Each forearm of a show robot wears a red blade that sweeps back past the elbow. It is there to be seen from across a room, so it should be at least 120 mm long, but servos have to swing it.

For the right arm, take x from the elbow axis toward the hand, y upward with the forearm level, and depth outward from the bracket's face.

- Bracket: flat face at depth 0, with screw holes at (-62, 21) and (-32, 23). Screws come from the inner side and reach 7.5 past the face.
- Forearm housing: lies just below. Its upper edge rises from y = 9 at x = -70 to 13 at x = -20 and 14 at x = 20, and its outer face is at depth 15.5. The blade should end level with that face.
- Load: its own weight and knocks from visitors.
- Number needed: 10 a year.

Looks and weight matter here, and so does the safety of visitors, who can reach the blade while it moves. I print it in PA12 by sintering and paint it red: 131.6 mm long, 27 mm high and 15.5 mm deep, with its point 121.6 mm behind the elbow.

The inner part is a box with 2 mm walls, hollow for 6.5 mm of its depth. The outer 7 mm is solid and slopes in on all sides to a narrower face, which gives the blade its edge and lets it take knocks. Three 6 mm holes in the inner face let the loose powder out; they face inboard, away from the onlookers.

A 7 mm post stands in the hollow at each screw position, with a pilot 9 mm deep for the 7.5 mm of screw. The lower edge follows the housing and stays about 1 mm above it at the closest point.

The servos can swing the point into a visitor's face or hand, and with plain sides it would be a corner of about 52° with no radius. So I round it to a radius of 2 mm, seen from the side, and carry that round up the ridge to the outer face. The rim of the inner face is rounded to 2 mm as well, all the way along. That takes 2.4 mm off the length, which leaves over 131 mm. The hollow's own point is rounded too: left sharp, it would come within about 1 mm of the rounded ridge. This leaves 4.5 mm of material in front of the hollow.

CAD program (CadQuery, mm):

```python
"""Blade right. x and y are as in the brief; z runs outward from the middle of the arm, so the bracket's face (depth 0) is at z = 52.5."""

import math

import cadquery as cq

WALL = 2
PILOT = 2.3
PILOT_DEEP = 9
HOUSING_Z = (48, 68)
BLADE_BRACKET_T = 4.5
BLADE = [(-124, 14), (-105, 10), (-20, 14), (8, 25), (10, 37), (-16, 36), (-88, 33), (-110, 26)]
BLADE_SCREWS = [(-62, 21), (-32, 23)]
POINT_R = 2  # visitors can reach the point while it moves
RIM = [(0, 1.6), (0.3, 0.87), (0.87, 0.3), (1.6, 0)]  # height over the inner face, and inset: a quarter circle of POINT_R in facets
Z = cq.Vector(0, 0, 1)


def inset(outline, by):
    """An anticlockwise outline with every side moved inward."""
    moved = []
    for before, here, after in zip(outline[-1:] + outline[:-1], outline, outline[1:] + outline[:1]):
        a, b = (Z.cross(cq.Vector(q) - cq.Vector(p)).normalized() for p, q in ((before, here), (here, after)))
        corner = cq.Vector(here) + (a + b) * (by / (1 + a.dot(b)))
        moved.append((corner.x, corner.y))
    return moved


def blunt(outline, r):
    """An anticlockwise outline with its first corner rounded, in eight chords."""
    middle, here = inset(outline, r)[0], cq.Vector(outline[0])
    before, after = here - cq.Vector(outline[-1]), cq.Vector(outline[1]) - here
    start, turn = math.atan2(-before.x, before.y), before.getAngle(after)
    spokes = [start + turn * k / 8 for k in range(9)]
    return [(middle[0] + r * math.cos(a), middle[1] + r * math.sin(a)) for a in spokes] + outline[1:]


def facets(rows):
    """A faceted body through outlines that stand across z."""
    wires = [cq.Wire.makePolygon([cq.Vector(x, y, level) for x, y in outline], close=True) for level, outline in rows]
    return cq.Workplane(obj=cq.Solid.makeLoft(wires, True))


near, far = HOUSING_Z[0] + BLADE_BRACKET_T, HOUSING_Z[1]
crown = [(-114, 17), (-103, 16), (-21, 21), (3, 28), (4, 32), (-16, 30), (-87, 27), (-107, 22)]
rim = [(near + up, blunt(inset(BLADE, back), POINT_R - back)) for up, back in RIM]
inner_face = cq.Workplane("XY", origin=(0, 0, near))

# blunt too, to keep clear of the rounded ridge
hollow = (
    inner_face.workplane(offset=WALL)
    .polyline(blunt(inset(BLADE, WALL), POINT_R))
    .close()
    .extrude(far - 7 - near - WALL)
)
posts = inner_face.pushPoints(BLADE_SCREWS).circle(7 / 2).extrude(far - 6.5 - near)
pilots = inner_face.pushPoints(BLADE_SCREWS).circle(PILOT / 2).extrude(PILOT_DEEP)
outlets = inner_face.pushPoints([(-47, 22), (-96, 20), (-6, 28)]).circle(6 / 2).extrude(WALL)  # powder outlets

result = (
    facets([*rim, (far - 7, blunt(BLADE, POINT_R)), (far, blunt(crown, POINT_R))])
    .cut(hollow)
    .union(posts)
    .cut(pilots)
    .cut(outlets)
)
```
